- Carries the foot of a hose mast on the side of a moving carriage.
- Datum: the carriage plate's rear face (y = 0, back positive) and the slide's centre height (z = 0).
- It bolts to the plate's vertical edge, 15 mm thick, with M6 screws at y = −7.5, z = 50, 65 and 80. The plate's top is at z = 100.
- The mast's socket, a block 56 mm deep and 82 high, stands to the side, clear outside the carriage plate. Its middle is at y = 24 and its foot at z = 226. It has M5 threads at y = 2 and 46, z = 256 and 296.
- Below z = 105 a fixed cover passes behind; stay forward of y = 6.
- The mast's top and its hoses weigh about 3 kg and are jerked sideways at up to 26 m/s². That gives 80 N, 700 mm above the carriage plate.
- Indoors; hoses hang near it.
- 100 a year.

Sideways jerks bend this part across its thickness, so the thickness decides. At the top of the carriage plate the moment is 80 × 0.7 = 56 N m. There the stay is 31 mm wide, and with 15 mm of thickness it sees about 48 MPa. At 8 mm the same width would see 170 MPa and the mast would sway far more.

The carriage plate lies against one flat side and the socket against the other, so a plain laser-cut plate of 6061 does the job without bends or welds. The lower tongue ends at y = 2, clear of the cover. From z = 186 the outline slopes back to y = 52, level with the socket's back, with a 10 mm radius in the inner corner. Three 6.6 mm and four 5.5 mm holes are drilled for the screws. It is tumbled, so that a hose touching it isn't cut.

The model, in CadQuery:

```python
"""Mast stay."""

import cadquery as cq


def pair(a, about=0):
    """Two places, a to each side."""
    return (about - a, about + a)


CLEARANCE = {3: 3.4, 4: 4.5, 5: 5.5, 6: 6.6, 8: 9}
EAR_H = 82
BEAM_Y = 848
CARRIAGE_T = 15
CARRIAGE_Y = BEAM_Y - EAR_H
STAY_T, STAY_SCREWS = 15, (50, 65, 80)
SOCKET = 56
SOCKET_H = 82
SOCKET_BOLTS = (pair(22), (30, 70))

y, z = 790 - CARRIAGE_Y, 226
stay = (
    cq.Workplane("YZ")
    .polyline([
        (-32, 40),
        (2, 40),
        (2, z - 40),
        (y + SOCKET / 2, z),
        (y + SOCKET / 2, z + SOCKET_H),
        (-20, z + SOCKET_H),
    ])
    .close()
    .extrude(STAY_T)
    .edges("|X").edges("<Z or >Z or >Y").fillet(2)
    .edges(cq.selectors.NearestToPointSelector((STAY_T / 2, 2, z - 40))).fillet(10)
)
stay = (
    stay.faces(">X").workplane(origin=(0, 0, 0))
    .pushPoints([(-CARRIAGE_T / 2, h) for h in STAY_SCREWS])
    .hole(CLEARANCE[6])
)
stay = (
    stay.faces(">X").workplane(origin=(0, 0, 0))
    .pushPoints([(y + a, z + h) for a in SOCKET_BOLTS[0] for h in SOCKET_BOLTS[1]])
    .hole(CLEARANCE[5])
)

result = stay
```
